A robot arm's counterbalance has an oil cylinder and two gas vessels between two end plates 290 mm square, and needs a round guard that keeps chips and hands off them. Taking the seat on the first plate as datum, the second seat lies 311 mm along the axis, and inside each seat a centring step of 269 mm diameter stands 3 mm high. The vessels are 90 mm across, with their axes 88 mm to each side of the centre; four 12 mm tie rods run parallel to the axis on the corners of a 224 mm square. The rods clamp the plates onto the cylinder, so the guard sees only knocks and its own change of length between 5 and 45 °C. We need 400 a year.

Nothing here calls for strength, so a length of black HDPE pipe does the job. Stock 280 mm pressure pipe has a wall of at least 6.9 mm, though, and its bore of 266 mm wouldn't go over the 269 mm steps. So it is sawn square to 311 mm and bored out to 270 mm over its whole length, held in a split ring that keeps it round. It needs no paint and no mould, and doesn't rust.

The 270 mm bore slips over the 269 mm steps with 0.5 mm all round. It also clears the gas vessels, which reach 88 + 45 = 133 mm from the centre, by 2 mm. With a 5 mm wall the outside is 280 mm. That stays within the plates and passes 12 mm inside the tie rods, which start 152 mm out.

HDPE moves a lot with heat. At 5 °C the pipe is about 0.7 mm shorter than at 20 °C, but the 3 mm steps still cover the gap. At 45 °C the plates squeeze it by about 1.2 mm, or 0.4 %, which the plastic tolerates. It needs no screws, because the plates hold it.

The model, in FreeCAD:

```python
"""Front cover."""

import FreeCAD as App
import Part
from FreeCAD import Vector

THICK_PLATE = 50
HEAD_AT = 330
DRUM_D = 280
DRUM_WALL = 5

DRUM_SPIGOT = 3
DRUM_AT = THICK_PLATE / 2 - DRUM_SPIGOT
FRONT_DRUM_L = HEAD_AT + DRUM_SPIGOT - DRUM_AT


def tube(d, bore, z0, z1):
    outer = Part.makeCylinder(d / 2, z1 - z0, Vector(0, 0, z0))
    inner = Part.makeCylinder(bore / 2, z1 - z0 + 2, Vector(0, 0, z0 - 1))
    return outer.cut(inner)


result = tube(DRUM_D, DRUM_D - 2 * DRUM_WALL, 0, FRONT_DRUM_L)
Part.show(result)
```
